Eight M8 screws hold a robot's aluminium forearm on its steel shaft. They are class 12.9, and each pulls with about 32 kN. Tightened straight onto the casting, their heads would sink in and the joint would work loose.

Design what goes between heads and casting:
- The screws stand on an 80 mm circle about the shaft's axis, the first 22.5° from the horizontal, evenly spaced. Their heads are 13 mm across, and the casting's holes 9 mm.
- The casting is A356 with 180 MPa proof stress. Its flat seat runs from a 64 mm bore to 98 mm.
- Cables pass through the bore; nothing may stand into it.
- The place is inside the hollow forearm, dry, and reached from the side.
- 1,000 robots a year.

A bare head bears on 69 mm², and 32 kN makes that 460 MPa, two and a half times what the casting stands. A steel layer spreads the load at about 45°. At 3 mm thickness the 13 mm circle grows to 19 mm. Less the hole and the slivers cut off by the ring's edges, about 194 mm² remain, and the pressure is 165 MPa.

Eight loose washers would do the same, but they are easily dropped or forgotten inside a forearm. One ring holds all eight places. It is 66 mm inside, and 97 mm outside, just within the seat. Eight 9 mm holes match the casting's.

The holes leave it about 0.5 mm of play each way on the screws. With an inside of 64 mm, flush with the bore, its edge could stand that far into the bore, where the cables pass. At 66 mm it stays clear.

It is flat and needs no fit, so it is laser-cut from C45 plate, tumbled so that no burr keeps it off the seat, and blackened.

The model, in FreeCAD:

```python
"""J4 load ring."""

import math
import FreeCAD as App
import Part
from FreeCAD import Vector

CLEAR = {3: 3.4, 4: 4.5, 5: 5.5, 6: 6.6, 8: 9, 10: 11, 12: 13.5, 16: 18}


def polar(radius, angle, x=0, y=0):
    return x + radius * math.cos(math.radians(angle)), y + radius * math.sin(math.radians(angle))


def circle_of(count, diameter, start=0):
    return [polar(diameter / 2, start + 360 * k / count) for k in range(count)]


LOAD_RING = 3  # a steel ring spreads the load of class 12.9 heads on a casting, to under 180 MPa
ROOT_PILOT = 64
SPINDLE_THREADS = circle_of(8, 80, 22.5)
inner = ROOT_PILOT + 2  # stays clear of the bore, with 0.5 of play each way on the screws
outer = 97

ring = Part.makeCylinder(outer / 2, LOAD_RING)
bore = Part.makeCylinder(inner / 2, LOAD_RING + 2, Vector(0, 0, -1))
holes = [Part.makeCylinder(CLEAR[8] / 2, LOAD_RING + 2, Vector(x, y, -1)) for x, y in SPINDLE_THREADS]

result = ring.cut([bore] + holes)
Part.show(result)
```
